Thirty tool pockets hinge on the rim of an upright carousel disc. On the lower half the tools' weight would tip them out, so a roller in each pocket's tail runs on this fixed track.

Datum: the carousel's axis and the disc's rear face.
- Rollers: 22 mm across, 12 mm wide, 24 to 36 mm behind the disc, their axes 544.5 mm from the carousel's axis. They press inward.
- Each tool weighs up to 10 kg, centred about 200 mm in front of its pocket's pivot; the roller's middle is 44 mm behind the pivot.
- At the bottom a fork 50 mm wide takes over the roller and tips the pocket.
- Six posts end 36 mm behind the disc, with M8 threads on a 1,010 mm circle, the first 30 degrees from the bottom.
- Two M12 x 1 proximity switches at the top look at the disc, 484 and 430 mm from the axis.
- 40 machines a year, one each.

A 10 kg tool presses its roller on the track with 98 x 200 / 44 = 445 N, straight toward the carousel's axis. A flat ring takes that in its own plane, where it is 53 mm deep, so plain S235 plate will do. It is laser-cut, drilled and zinc plated.

- **Outside diameter 1,066.4 mm.** The rollers' inner sides lie at 533.5 mm radius, so each has 0.3 mm of play. The 9 mm screw holes let the ring sit up to 0.5 mm off centre, where rollers would jam, so the fitter centres it on the carousel's axle within 0.1 mm before tightening its screws.
- **12 mm thick**, to carry the roller's full width.
- **A 54 mm gap at the bottom.** The 50 mm fork stands in it with 2 mm on each side and carries the rollers across.
- **A tab at the top**, 50 mm wide, reaches inward to 410 mm radius. Both switches screw into threads in the plate, which saves a separate bracket.

The part in CadQuery (millimetres):

```python
"""Pocket track.

The origin is on the carousel's axis, in the plane of the pockets' pivots,
14 mm in front of the disc's rear face. +Z points toward the tools, +X down.
"""

import cadquery as cq

CLEARANCE = {3: 3.4, 4: 4.5, 5: 5.5, 6: 6.6, 8: 9, 10: 11, 12: 13.5, 16: 17.5, 24: 26}
SWITCH_D = 12
POCKET_CIRCLE = 510
TAIL_ROLLER_D = 22
TAIL_ROLLER_X = 34.5
TRACK_ZS = (-50, -38)
COUNT_R = 484
ZERO_R = 430

thickness = TRACK_ZS[1] - TRACK_ZS[0]
base = cq.Workplane("XY", origin=(0, 0, TRACK_ZS[0]))

track = (
    base.circle(POCKET_CIRCLE + TAIL_ROLLER_X - TAIL_ROLLER_D / 2 - 0.3)
    .circle(POCKET_CIRCLE - 30)
    .extrude(thickness)
)
track = track.cut(base.center(500, 0).rect(200, 54).extrude(thickness))

# carries the switches that count the pockets and find the first
x0, x1 = -POCKET_CIRCLE, 20 - ZERO_R
switch_plate = (
    base.center((x0 + x1) / 2, 0)
    .rect(x1 - x0, 50)
    .extrude(thickness)
    .edges("|Z")
    .fillet(10)
)
track = track.union(switch_plate)

result = (
    track.faces(">Z")
    .workplane(origin=(0, 0, TRACK_ZS[1]))
    .pushPoints([(-COUNT_R, 0), (-ZERO_R, 0)])
    .hole(SWITCH_D)
    .polarArray(POCKET_CIRCLE - 5, 30, 360, 6)
    .hole(CLEARANCE[8])
)
```
